Round the front half of a warehouse robot's base, something must close the gap between chassis and floor against feet and debris, yet let the battery out forwards. Measured from the wheel axle's middle and the floor, the base's outline has sides at y ±240, corners at (324, ±240) rounded 100, and a nose point at (366, 0) rounded 600; the steel chassis plate ends 10 inside it with its underside at 100, but is cut away over the battery and, up to x 81, beside the drive wheels, whose outer faces lie at y ±220. Covers hang outside down to 62, reaching 9.5 inward. The 200 wide battery slides out on a steel tub, 204 wide inside, whose 4 thick floor has its top at 54 and is to be joined to this part; castors at (245, ±163) sweep a radius of 59, a matching rear half starts at x 0, ramps need 15 of ground clearance, and 50 are needed a year.

The part has to follow a curved outline in a narrow lane: behind the covers' rims, which reach 9.5 inward, and outside the castors' sweep. A strip of 2 mm DC01 steel, 12 inside the outline, leaves 2.5 to the covers and, at the rounded corners, about 3.5 to the castors.

It is laser-cut flat and rolled to the plan, which needs no press tool for 50 a year. It is then brushed, and welded under the chassis plate.

Beside the drive wheels there is no plate to weld to, so the last 81 at each end has nothing above to hold it, 6 from the tyre. Left free, it is too weak there against feet: a push of 120 N at the tip puts about 190 MPa in the 75 x 2 section, roughly where DC01 starts to yield, and a kick can bend it in toward the wheel. Each end is therefore butt-welded to the rear half's over its full height, across the 0.5 between them. The two ends then make one strip, 162 long and held at both ends, in which the same push at the middle puts about 49 MPa, a quarter as much; it starts to yield at about 480 N.

The strip runs from 25 to 100 above the floor, so it keeps more than the 15 asked for ramps. The battery's gap is 205 wide. That is just wider than the tub's inside, so its full width stays open. The gap's sill lies at 53.5, half a millimetre below the tub's floor, so the battery doesn't catch on it. The 28.5 high band under the gap keeps the skirt in one piece and takes the weld to the tub's floor. Each end stops 0.25 short of the middle, which leaves the 0.5 for the weld to the rear half. Cut edges are broken 0.3 for hands.

The part in CadQuery (millimetres):

```python
"""Front skirt. The battery slides out through its gap, behind the front covers. Its ends are butt-welded to the rear half's over their full height."""

import math
import cadquery as cq

BASE_SIDE, BASE_CORNER_X, BASE_NOSE_X, BASE_CORNER_R, BASE_CROWN_R = 240, 324, 366, 100, 600
SKIRT_Z, SKIRT_INSET, SKIRT_T = 25, 12, 2
CHASSIS_Z = 100
TUB_Z = 50
TUB_T = 4
TUB_PLAY = 2
EDGE_BREAK = 0.3
BATTERY_W, BATTERY_Z = 200, TUB_Z + TUB_T
TUB_SIDE = BATTERY_W / 2 + TUB_PLAY
SKIRT_GAP, SKIRT_SILL = 2 * TUB_SIDE + 1, BATTERY_Z - 0.5
SKIRT_END_X = 0.25


def base_front(inset):
    """The front of the base's plan, moved in by the inset, as a solid of the skirt's height."""
    slope = math.atan2(BASE_NOSE_X - BASE_CORNER_X, BASE_SIDE)
    along_x, along_y = math.sin(slope), math.cos(slope)
    side = BASE_SIDE - inset
    nose = BASE_NOSE_X - inset / math.cos(slope)
    corner = nose - side * math.tan(slope)

    # From each sharp corner to the ends of its arc
    corner_run = (BASE_CORNER_R - inset) * math.tan((math.pi / 2 - slope) / 2)
    crown_run = (BASE_CROWN_R - inset) * math.tan(slope)
    corner_x, corner_y = corner + corner_run * along_x, side - corner_run * along_y
    crown_x, crown_y = nose - crown_run * along_x, crown_run * along_y

    return (
        cq.Workplane("XY", origin=(0, 0, SKIRT_Z))
        .moveTo(SKIRT_END_X, -side)
        .lineTo(corner - corner_run, -side)
        .tangentArcPoint((corner_x, -corner_y), relative=False)
        .lineTo(crown_x, -crown_y)
        .tangentArcPoint((crown_x, crown_y), relative=False)
        .lineTo(corner_x, corner_y)
        .tangentArcPoint((corner - corner_run, side), relative=False)
        .lineTo(SKIRT_END_X, side)
        .close()
        .extrude(CHASSIS_Z - SKIRT_Z)
    )


def is_rim(edge):
    """Whether an edge borders a side of the sheet, rather than crossing its thickness or joining two tangent faces."""
    middle = edge.Center()
    if edge.BoundingBox().zlen > 1:
        return middle.x < SKIRT_END_X + 0.1 or abs(abs(middle.y) - SKIRT_GAP / 2) < 0.01
    return abs(edge.Length() - SKIRT_T) > 0.1


skirt = base_front(SKIRT_INSET).cut(base_front(SKIRT_INSET + SKIRT_T))

gap = cq.Workplane("XY", origin=(0, 0, SKIRT_SILL)).box(
    BASE_NOSE_X, SKIRT_GAP, CHASSIS_Z - SKIRT_SILL, centered=(False, True, False)
)

result = skirt.cut(gap).edges().filter(is_rim).chamfer(EDGE_BREAK)
```
